This floor-standing piece carries a robot arm on a vertical axis. Datum: that axis at floor level.

- Turning reducer: body 262 mm across, reaching 59 mm below its flange. The flange seats at height 207, on sixteen M10 on a 324 mm circle. Its grease must be drainable.
- Cable tube: 68 mm across, pressed in on the axis between heights 112 and 130.
- Connector panel: 276 × 206 mm, lower edge at 8, 364 mm behind the axis. Leads run to it from the tube, past a clamp bracket on two M6, 36 mm apart, at height 35, 262 mm behind, centred 14 mm right.
- Stop lever: 36 mm wide, pivoting on an M12 thread 332 mm behind at height 226. Arrest it at 16.7° either way.

Peak loads are 8,500 N m tipping and 5,000 N m about the axis. The foot must fit a 550 mm square. IP54. We build 400 a year.

The base has to be stiff, hollow for the leads and heavy at the floor, so I choose cast iron, sand cast with cores and machined on its seats.

A conical barrel, about 384 mm across above the foot and 354 mm at the top, carries the reducer. Four ribs brace it toward the foot's corners. The reducer's cup has a 16 mm floor, and below it a cellar opens rearward into the connector box, so the leads can turn from the tube to the panel.

The foot is 456 mm square and 30 mm thick, with eight holes for M20 bolts. Tipping about the foot's edge, the farthest bolt takes 8,500 × 0.423 / 0.618 = 5.8 kN.

Two cast blocks rise to height 244 on either side of the lever and meet its flanks at 16.7°. The flank touches the round of each block's front corner, whose centre lies 86 mm ahead of the pivot and 50.4 mm to its side. At 16.7° that centre is 50.4 × cos 16.7° − 86 × sin 16.7° = 23.6 mm off the lever's middle, which is the lever's half width plus the round's radius at the lever's underside, height 226, where the draft leaves 5.55 of its 6 mm: 18 + 5.55. So the inner face of each block stands, at its foot, 44.4 mm off the centre line of the undeflected lever; at 46 mm it would stop the lever only at 17.6°, 0.9° late. A tapped port through the barrel drains the cup. A recess under the foot takes a closing plate, which keeps splashes out of the cellar.

The part in CadQuery (millimetres):

```python
"""Base."""

import math
import cadquery as cq

STOCK, DRAFT, LEAD_IN = 3, 1, 0.5
METRIC_PITCH = {4: 0.7, 5: 0.8, 6: 1, 10: 1.5, 12: 1.75}
POINT_ANGLE, CUTTER_RADIUS = 140, 10
PLUG = 10
PLUG_PITCH = 1
GASKET_SQUEEZED = 1.2


def four(u, v):
    return [(a * u, b * v) for a, b in ((1, 1), (-1, 1), (-1, -1), (1, -1))]


def rectangle(u0, u1, v0, v1, radius=0):
    return [(u0, v0, radius), (u1, v0, radius), (u1, v1, radius), (u0, v1, radius)]


def mirrored(half):
    """An outline from its half above the u axis."""
    return [*half, *[(u, -v, *rest) for u, v, *rest in half[::-1] if v]]


ZERO_ANGLE = 276
REDUCER_CASE, REDUCER_BOLT_CIRCLE, REDUCER_BOLTS, REDUCER_BOLT = 262, 324, 16, 10
FOOT_HIGH, DECK_Z, CUP_Z, CELLAR_Z = 30, 207, 128, 112
FOOT_QUARTER = [(205, 92, 25), (228, 115, 25), (228, 188, 25), (188, 228, 25), (98, 228, 25), (75, 205, 25)]
FOOT = mirrored([*FOOT_QUARTER, *[(-x, y, r) for x, y, r in FOOT_QUARTER[::-1]]])
BARREL = [(0, 20), (200, 20), (199.5, FOOT_HIGH + 0.5), (192, FOOT_HIGH + 2, 7), (179, 180, 10), (177, 186), (176.5, DECK_Z + STOCK), (0, DECK_Z + STOCK)]
BASE_RIB, BASE_RIB_TOP, BASE_RIB_THICK = (214, 194), 178, 18  # reach at the foot and at the top
BOX_REAR, BOX_FRONT, BOX_HALF, BOX_LOW, BOX_TOP, BOX_SADDLE, BOX_WALL = -365, -212, 142, 8, 213, 168, 12
ANCHORS, ANCHOR_CLEARANCE, ANCHOR_SEAT = four(195, 162) + four(112, 198), 22, 28
FOOT_DOWELS = [(195, -200), (-195, 200)]
LEVER_X = -332
LEVER_Z = 226
LEVER_THREAD = 14
STOP_BLOCK, STOP_BLOCK_TOP = rectangle(-292, -240, 44.4, 112, 6), 244  # the lever's flank meets the drafted corner's round at 16.7 degrees
BOX_STRIP_Y, BOX_STRIP_TOP, BOX_STRIP_XS = 124, BOX_TOP + 5, (-352, -304)
PANEL_FACE = BOX_REAR + GASKET_SQUEEZED
PANEL_SCREWS = [(y, z) for y in (-131, 0, 131) for z in (BOX_LOW + 7, BOX_TOP - 7)] + [(-132, 110), (132, 110)]
CABLE_TUBE_SEAT = 68
CELLAR_D = 348
FLOOR_PLATE_D = 374
FLOOR_RECESS = 8
EARTH_X = -345
EARTH_AT = (46, 35)
ANCHORAGE_X, ANCHORAGE_Y, ANCHORAGE_TOP = -262, -14, 44  # the boss for the harness's clamp
ANCHORAGE_SCREWS = [(ANCHORAGE_Y + side * 18, ANCHORAGE_TOP - 9) for side in (-1, 1)]


def level(z):
    return cq.Workplane("XY", origin=(0, 0, z))


def outline(workplane, corners):
    """A closed wire from corners (u, v) or (u, v, radius)."""
    points = [cq.Vector(c[0], c[1]) for c in corners]
    turns = []
    for k, point in enumerate(points):
        radius = sum(corners[k][2:])
        if radius:
            back = (points[k - 1] - point).normalized()
            ahead = (points[(k + 1) % len(points)] - point).normalized()
            half = back.getAngle(ahead) / 2
            middle = point + (back + ahead).normalized() * (radius / math.sin(half) - radius)
            turns.append((point + back * (radius / math.tan(half)), middle, point + ahead * (radius / math.tan(half))))
        else:
            turns.append((point,))
    start = turns[0][-1]
    workplane = workplane.moveTo(start.x, start.y)
    for turn in turns[1:] + turns[:1]:
        workplane = workplane.lineTo(turn[0].x, turn[0].y)
        if len(turn) == 3:
            workplane = workplane.threePointArc((turn[1].x, turn[1].y), (turn[2].x, turn[2].y))
    return workplane.close()


def lathe(profile):
    """A solid of revolution about Z from (radius, z) points."""
    return outline(cq.Workplane("XZ"), profile).revolve(360, (0, 0), (0, 1))


def block(x0, x1, y0, y1, z0, z1):
    return cq.Workplane("XY", origin=(x0, y0, z0)).box(x1 - x0, y1 - y0, z1 - z0, centered=False)


def seat(d, low, top):
    """A bored seat with a lead-in at its top."""
    return lathe([(0, low), (d / 2, low), (d / 2, top - LEAD_IN), (d / 2 + LEAD_IN, top), (0, top)])


def tapped(spots, size, depth, way=1, through=0, pitch=0):
    """Tapped holes at the points of a workplane, along its normal (way 1) or against it (way -1)."""
    pitch = pitch or METRIC_PITCH[size]
    core = round((size - pitch) * 20) / 20
    deep = through or depth + 2 * pitch
    tip = deep + core / 2 / math.tan(math.radians(POINT_ANGLE / 2))
    hole = lathe([(0, 0), (size / 2, 0), (size / 2, way * depth), (core / 2, way * depth), (core / 2, way * deep), (0, way * tip)]).val()
    return spots.eachpoint(lambda spot: hole.moved(spot), useLocalCoordinates=True)


# A conical barrel with four ribs on a square foot
base = outline(level(-STOCK), FOOT).extrude(FOOT_HIGH + STOCK, taper=DRAFT).faces(">Z").edges().fillet(4)
base = base.union(lathe(BARREL))
rib = cq.Workplane(obj=cq.Solid.makeLoft([
    outline(level(z), rectangle(160, reach, -half, half, 4)).val()
    for z, reach, half in ((20, BASE_RIB[0], BASE_RIB_THICK / 2 + 2), (BASE_RIB_TOP, BASE_RIB[1], BASE_RIB_THICK / 2))
])).faces(">Z").edges().fillet(3)
for angle in (45, 135, 225, 315):
    base = base.union(rib.rotate((0, 0, 0), (0, 0, 1), angle))

# behind it the connector box with the stop lever's boss and blocks, and two tapped strips
for front, top in ((-90, BOX_SADDLE), (BOX_FRONT + 3, BOX_TOP + 2)):
    base = base.union(outline(level(BOX_LOW), rectangle(BOX_REAR - 2 * STOCK, front, -BOX_HALF, BOX_HALF, 4)).extrude(top - BOX_LOW, taper=DRAFT))
base = base.union(level(BOX_TOP).center(LEVER_X, 0).circle(22).extrude(LEVER_Z + 2 - BOX_TOP, taper=3))
stop = outline(level(BOX_TOP), STOP_BLOCK).extrude(STOP_BLOCK_TOP - BOX_TOP, taper=2).faces(">Z").edges().fillet(3)
strip = outline(
    level(BOX_TOP), rectangle(BOX_STRIP_XS[0] - 10, BOX_STRIP_XS[1] + 10, BOX_STRIP_Y - 11, BOX_STRIP_Y + 11, 3)
).extrude(BOX_STRIP_TOP - BOX_TOP, taper=5)
for lug in (stop, strip):
    base = base.union(lug).union(lug.mirror("XZ"))

# The cellar under the reducer's cup, the cable way into the box with the bosses for earth and clamp, and the cup
inner = BOX_HALF - BOX_WALL - 5
low, top = BOX_LOW + BOX_WALL + 2, BOX_TOP - BOX_WALL - 1
way = [(BOX_REAR - 20, low), (-100, low), (-100, CELLAR_Z - 8), (-194, CELLAR_Z - 8, 10), (-194, BOX_SADDLE - BOX_WALL, 8),
       (BOX_FRONT - BOX_WALL, BOX_SADDLE - BOX_WALL, 8), (BOX_FRONT - BOX_WALL, top, 8), (BOX_REAR - 20, top)]
cellar = (
    lathe([(0, -STOCK), (CELLAR_D / 2, -STOCK), (168, CELLAR_Z, 14), (0, CELLAR_Z)])
    .union(outline(cq.Workplane("XZ", origin=(0, inner, 0)), way).extrude(2 * inner))
    .union(level(CELLAR_Z - 1).circle(CABLE_TUBE_SEAT / 2 - STOCK).extrude(CUP_Z + 11 - CELLAR_Z))
    .cut(block(ANCHORAGE_X - 2, ANCHORAGE_X + 24, ANCHORAGE_Y - 28, ANCHORAGE_Y + 28, low - 8, ANCHORAGE_TOP).edges().fillet(3))
    .cut(block(EARTH_X - 1, EARTH_X + 24, EARTH_AT[0] - 12, EARTH_AT[0] + 12, low - 8, EARTH_AT[1] + 12).edges().fillet(3))
)
cup = REDUCER_CASE / 2 - STOCK
base = base.cut(cellar).cut(
    lathe([(0, CUP_Z + 4), (46, CUP_Z + 4), (50, CUP_Z), (cup - 1.5, CUP_Z, 8), (cup, DECK_Z + STOCK + 1), (0, DECK_Z + STOCK + 1)])
)

# underside, anchor holes, locating holes and floor plate
base = (
    base.cut(block(-240, 240, -240, 240, -STOCK - 1, 0))
    .cut(level(0).pushPoints(ANCHORS).circle(ANCHOR_CLEARANCE / 2).extrude(FOOT_HIGH + 1))
    .cut(level(ANCHOR_SEAT).pushPoints(ANCHORS).circle(39 / 2).extrude(4))
    .cut(level(0).pushPoints(FOOT_DOWELS).circle(6).extrude(FOOT_HIGH + 1))
    .cut(level(0).circle(FLOOR_PLATE_D / 2 + 1).extrude(FLOOR_RECESS))
    .cut(tapped(level(FLOOR_RECESS).polarArray(181, 15, 360, 12), 4, 8.5))
)

# deck, reducer seat and tube seat
base = (
    base.cut(level(DECK_Z).circle(180).extrude(STOCK + 1))
    .cut(seat(REDUCER_CASE, DECK_Z - 60, DECK_Z))
    .cut(level(CUP_Z + 2).circle(52).extrude(STOCK + 1))
    .cut(seat(CABLE_TUBE_SEAT, CELLAR_Z - 1, CUP_Z + 2))
    .cut(tapped(level(DECK_Z).polarArray(REDUCER_BOLT_CIRCLE / 2, ZERO_ANGLE + 11.25, 360, REDUCER_BOLTS), REDUCER_BOLT, 25, way=-1))
)

# lever boss and strip threads
strip_threads = [(x, side * BOX_STRIP_Y) for x in BOX_STRIP_XS for side in (-1, 1)]
base = (
    base.cut(level(LEVER_Z).center(LEVER_X, 0).circle(25).extrude(STOCK + 1))
    .cut(tapped(level(LEVER_Z).pushPoints([(LEVER_X, 0)]), 12, LEVER_THREAD + 3, way=-1))
    .cut(tapped(level(BOX_STRIP_TOP).pushPoints(strip_threads), 6, 10, way=-1))
)

# panel face, earth screw and anchorage
panel = cq.Workplane("YZ", origin=(PANEL_FACE, 0, 0))
earth = cq.Workplane("YZ", origin=(EARTH_X, 0, 0)).pushPoints([EARTH_AT])
anchorage = cq.Workplane("YZ", origin=(ANCHORAGE_X, 0, 0))
anchorage_face = block(
    ANCHORAGE_X - STOCK - 1, ANCHORAGE_X, ANCHORAGE_Y - 36, ANCHORAGE_Y + 36, ANCHORAGE_TOP - 18, ANCHORAGE_TOP + 10
).edges("|X").fillet(CUTTER_RADIUS + 0.5)
base = (
    base.cut(block(PANEL_FACE - 3 * STOCK, PANEL_FACE, -155, 155, -10, 230))
    .cut(tapped(panel.pushPoints(PANEL_SCREWS), 5, 12))
    .cut(earth.circle(7).extrude(-3))
    .cut(tapped(cq.Workplane("YZ", origin=(EARTH_X, 0, 0)).pushPoints([EARTH_AT]), 6, 12))
    .cut(anchorage_face)
    .cut(tapped(anchorage.pushPoints(ANCHORAGE_SCREWS), 6, 12))
)

# J1's drain: a spot face and a tapped passage into a grease room
drain = (0, 181, CUP_Z + 10)
base = (
    base.cut(cq.Workplane("XZ", origin=drain).circle(9).extrude(-5))
    .cut(tapped(cq.Workplane("XZ", origin=drain).pushPoints([(0, 0)]), PLUG, 11, through=57, pitch=PLUG_PITCH))
)

result = base
```
